This housing joins a gearhead's motor adapter to its ring-gear housing and holds two bearings and a seal. Datum: the adapter's front face; plus is toward the output.

- Adapter: bore 48 H6, outside 63 mm, six M3 screws on a 56 mm circle passing forward.
- Ring housing: rear face at +6; bore 51.2 JS6, free for 6 mm; outside 61 mm.
- Carrier bearing 20 × 42 × 12: rear face at −4.5, on a 0.5 mm shim, 0.05 mm end play.
- Input hub's bearing 20 × 32 × 7: from −21.5 to −14.5, held both ways.
- Seal 22 × 35 × 5, its lip between −14 and −8.
- A clamp turns behind −24.
- The planet carrier's cage, 44 mm across, turns from +8 forward.
- Loads: 990 N across and 1,100 N rearward at the carrier bearing; 165 N thrust at the hub's.
- The gear meshes have 0.025 mm of radial room.
- Grease inside; the joint to the ring housing must be tight to grease and wet wiping.

3,000 a year.

Everything here serves one axis. Play between sun and carrier eats into 0.025 mm of mesh room, so the front spigot and all three seats are turned in one chucking, held on the finished rear spigot. Both spigots are 0.01 mm under their bores.

The seats step down from the front, so bearing, seal and shim all go in from that side: 41.99 mm for the carrier bearing, 35 for the seal, 31.99 for the hub's bearing. A 30 mm lip stops the small bearing at the rear and a ring in a 1.3 mm groove holds it in front. The shim lies on the shoulder behind the large seat and takes the 1,100 N.

The flange is 6 mm thick and 63 across, with six 3.4 mm holes. A groove in the front spigot takes a 1 mm O-ring and leaves 1.8 mm of wall.

Pressure on the large seat is only 990 / (42 × 12) = 2 MPa, so 6061-T6 will do. It turns fast, and no casting tool is needed.

The model, in CadQuery:

```python
"""Input housing.

z = 0 is the adapter's front face; names that end in _AT count from the adapter's rear face, 39 mm behind it.
"""

import math
import cadquery as cq

BREAK = 0.3  # broken edges
LEAD = 0.5  # lead-in chamfers
REGISTER = 0.01  # off a spigot that centres the gears, or the motor on them
SNUG = 0.01  # off a clamped diameter, and the grip of a bearing or a pin
CLEARANCE = {2.5: 2.7, 3: 3.4, 5: 5.5, 6: 7.0}
CASE_SCREW = 3  # M3 holds the gearhead together
INPUT_BEARING = (20, 32, 7)  # 6804
CARRIER_BEARING = (20, 42, 12)  # 6004
INPUT_SEAL = (22, 35, 5)  # DIN 3760
INPUT_BORE_RING = (33.7, 1.3, 1.2, 27.1, 27.1)  # inverted ring JV 32 in the groove of DIN 472, whose lugs would rub on the inner ring
ADAPTER_LENGTH = 39
BARREL_D = 63
ADAPTER_BORE = 48
CASE_PCD = 56
CASE_ANGLES = range(30, 360, 60)
INPUT_FLANGE_T = 6
INPUT_REAR_AT, INPUT_STUB_D, INPUT_SPIGOT, INPUT_LIP = 16, 40, 9, (30, 1.5)
INPUT_BEARING_AT = INPUT_REAR_AT + INPUT_LIP[1]
INPUT_SEAL_AT, INPUT_RELIEF_D, INPUT_MOUTH_D, INPUT_NOSE = 26.7, 38, 46, 5
O_GROOVE = (49.6, 1.3)
SHIM, END_PLAY = (37, 41.8, 0.5), 0.05  # each gearhead is measured, and takes the shim that leaves it this play
FLANGE_CHAMFER = 1
RING_BORE = 51.2
CARRIER_AT = 34.5


def polar(diameter, angle):
    return diameter / 2 * math.cos(math.radians(angle)), diameter / 2 * math.sin(math.radians(angle))


def housing_bore(bearing):
    """The bore that holds a bearing fast: the middle of M6."""
    return bearing[1] - SNUG


def half_section(rows):
    """The sketch of a turned outline, to be placed in the XZ plane."""
    points = [(row[0] / 2, row[1]) for row in rows]
    section = cq.Sketch().polygon(points + points[:1])
    for d, z, edge in (row for row in rows if len(row) == 3):
        corner = section.reset().vertices(cq.selectors.NearestToPointSelector((d / 2, z, 0)))
        if edge > 0:
            corner.chamfer(edge)
        else:
            corner.fillet(-edge)
    return section.reset()


CASE_HOLES = [polar(CASE_PCD, a) for a in CASE_ANGLES]


def input_z(station):
    return station - ADAPTER_LENGTH


INPUT_FRONT = INPUT_FLANGE_T + INPUT_NOSE
SHIM_AT = CARRIER_AT - END_PLAY - SHIM[2]
INPUT_MOUTH_Z = input_z(CARRIER_AT + CARRIER_BEARING[2] - LEAD)
INPUT_GROOVE_Z = input_z(INPUT_BEARING_AT + INPUT_BEARING[2])
O_GROOVE_Z = INPUT_FLANGE_T + LEAD
INPUT_OUTSIDE = [
    (INPUT_STUB_D, input_z(INPUT_REAR_AT), LEAD), (INPUT_STUB_D, -INPUT_SPIGOT, -1), (ADAPTER_BORE - REGISTER, -INPUT_SPIGOT, LEAD), (ADAPTER_BORE - REGISTER, 0),
    (BARREL_D, 0, BREAK), (BARREL_D, INPUT_FLANGE_T, FLANGE_CHAMFER), (RING_BORE - REGISTER, INPUT_FLANGE_T), (RING_BORE - REGISTER, INPUT_FRONT, BREAK)]
INPUT_INSIDE = [
    (INPUT_MOUTH_D, INPUT_FRONT, BREAK), (INPUT_MOUTH_D, INPUT_MOUTH_Z), (housing_bore(CARRIER_BEARING), INPUT_MOUTH_Z, LEAD),
    (housing_bore(CARRIER_BEARING), input_z(SHIM_AT)), (INPUT_RELIEF_D, input_z(SHIM_AT)), (INPUT_RELIEF_D, input_z(SHIM_AT) - 1.5), (INPUT_SEAL[1], input_z(SHIM_AT) - 1.5, LEAD),
    (INPUT_SEAL[1], input_z(INPUT_SEAL_AT)), (housing_bore(INPUT_BEARING), input_z(INPUT_SEAL_AT), BREAK), (housing_bore(INPUT_BEARING), input_z(INPUT_BEARING_AT)),
    (INPUT_LIP[0], input_z(INPUT_BEARING_AT)), (INPUT_LIP[0], input_z(INPUT_REAR_AT), BREAK)]

o_groove = (
    cq.Workplane("XY", origin=(0, 0, O_GROOVE_Z))
    .circle(BARREL_D / 2)
    .circle(O_GROOVE[0] / 2)
    .extrude(O_GROOVE[1])
)
ring_groove = (
    cq.Workplane("XY", origin=(0, 0, INPUT_GROOVE_Z))
    .circle(INPUT_BORE_RING[0] / 2)
    .extrude(INPUT_BORE_RING[1])
)

result = (
    cq.Workplane("XZ")
    .placeSketch(half_section(INPUT_OUTSIDE + INPUT_INSIDE))
    .revolve(360, (0, 0, 0), (0, 1, 0))
    .cut(o_groove)
    .cut(ring_groove)
    .copyWorkplane(cq.Workplane("XY", origin=(0, 0, INPUT_FLANGE_T)))
    .pushPoints(CASE_HOLES)
    .hole(CLEARANCE[CASE_SCREW])
)
```
